On a school quadcopter the camera is turned by finger to look down, ahead or up, and friction keeps it there. Design the piece that holds it. Datum: middle of the pivot axis x; y to the rear, z up, camera looking down; mm.

- Camera: 8 x 8 body, taped on, centred at y = -3.8, its back at z = -2.4.
- Room: a notch 14 wide, closed 8.8 behind the axis; the holder folds over into it.
- Bearings: forks 3.2 wide from x = ±7 outward, open upward, with end walls at ±13.2. Lids hold the pins down at x = ±7 to 8.5.
- Friction: an O-ring, 2 bore, 1 cord, at x = ±11.9, in seats 3.7 across.
- Stops: a flat ledge at z = -1.3, beyond x = ±8.8, ahead of and behind the axis. It must end the travel at 0° and 180°.
- Load: 25 N from a fingertip at either end.
- 3,000 a year.

The hard case is a fingertip at the plate's free edge, 8.4 mm from the axis: 25 x 8.4 = 210 N mm. A finger on each pin takes half, 31 N at 3.4 mm. Beside the plate, the 2.9 mm pin then sees about 37 MPa in bending and 22 in twist, 53 together, and near 59 for a push at the plate's corner. PC yields near 60, so there is almost no margin and it needs a test.

The piece is injection moulded, with pins, fingers and plate in one. The plate is 11.8 wide and 1.4 thick, so it folds into the notch with 0.4 mm left at its end. A shallow recess of 8.2 square places the camera.

The fingers are 2.6 thick and centred on the axis, so one ledge stops them at both ends. Outside them the pins step down to 2.2. This stretches the O-ring slightly and leaves 0.75 mm for its 1 mm cord, a squeeze of a quarter. The ends stop 0.4 short of the walls.

CAD program (CadQuery, mm):

```python
"""Camera holder. The pivot is the x axis; the camera hangs under the plate."""

from math import cos, radians, sin, tan
import cadquery as cq

SIDES = (1, -1)
PLATE_W, PLATE_L, PLATE_TOP, PLATE_T, PLATE_R = 11.8, 8.4, -1.3, 1.4, 0.5
HUB_D, HUB_SLOPE, HUB_BLEND = 3, 50, 2.5
PIN_D = 2.9
STUB_D = 2.2
PIN_END = 12.8
STOP_X, STOP_W, STOP_T, STOP_R = 9.9, 1.8, 2.6, 3.4  # the finger that ends the range
CAMERA_W = 8
CAMERA_Y = -3.8
CAMERA_RECESS = 0.3

under, r, slope = PLATE_TOP - PLATE_T, HUB_D / 2, radians(HUB_SLOPE)
crest = (-r * sin(slope), r * cos(slope))
foot = (crest[0] - (crest[1] - PLATE_TOP) / tan(slope), PLATE_TOP)

plate = (
    cq.Workplane("YZ", origin=(-PLATE_W / 2, 0, 0))
    .moveTo(*crest)
    .lineTo(*foot)
    .lineTo(-PLATE_L, PLATE_TOP)
    .lineTo(-PLATE_L, under)
    .lineTo(r, under)
    .lineTo(r, 0)
    .threePointArc((0, r), crest)
    .close()
    .extrude(PLATE_W)
    .edges(cq.selectors.NearestToPointSelector((0, foot[0], foot[1])))
    .fillet(HUB_BLEND)
    .edges(cq.selectors.NearestToPointSelector((0, -PLATE_L, PLATE_TOP)))
    .fillet(PLATE_R)
)

pin_length = 2 * STOP_X + STOP_W
pin = cq.Workplane("YZ", origin=(-pin_length / 2, 0, 0)).circle(PIN_D / 2).extrude(pin_length)
stubs = (
    cq.Workplane("YZ", origin=(-PIN_END, 0, 0))
    .circle(STUB_D / 2)
    .extrude(2 * PIN_END)
    .faces("<X or >X")
    .edges()
    .chamfer(0.3)
)
stops = (
    cq.Workplane("XY")
    .pushPoints([(side * STOP_X, -STOP_R / 2) for side in SIDES])
    .box(STOP_W, STOP_R, STOP_T)
)
camera = cq.Workplane("XY", origin=(0, CAMERA_Y, under)).box(
    CAMERA_W + 0.2, CAMERA_W + 0.2, CAMERA_RECESS, centered=(True, True, False)
)

result = plate.union(pin).union(stubs).union(stops).cut(camera)
```
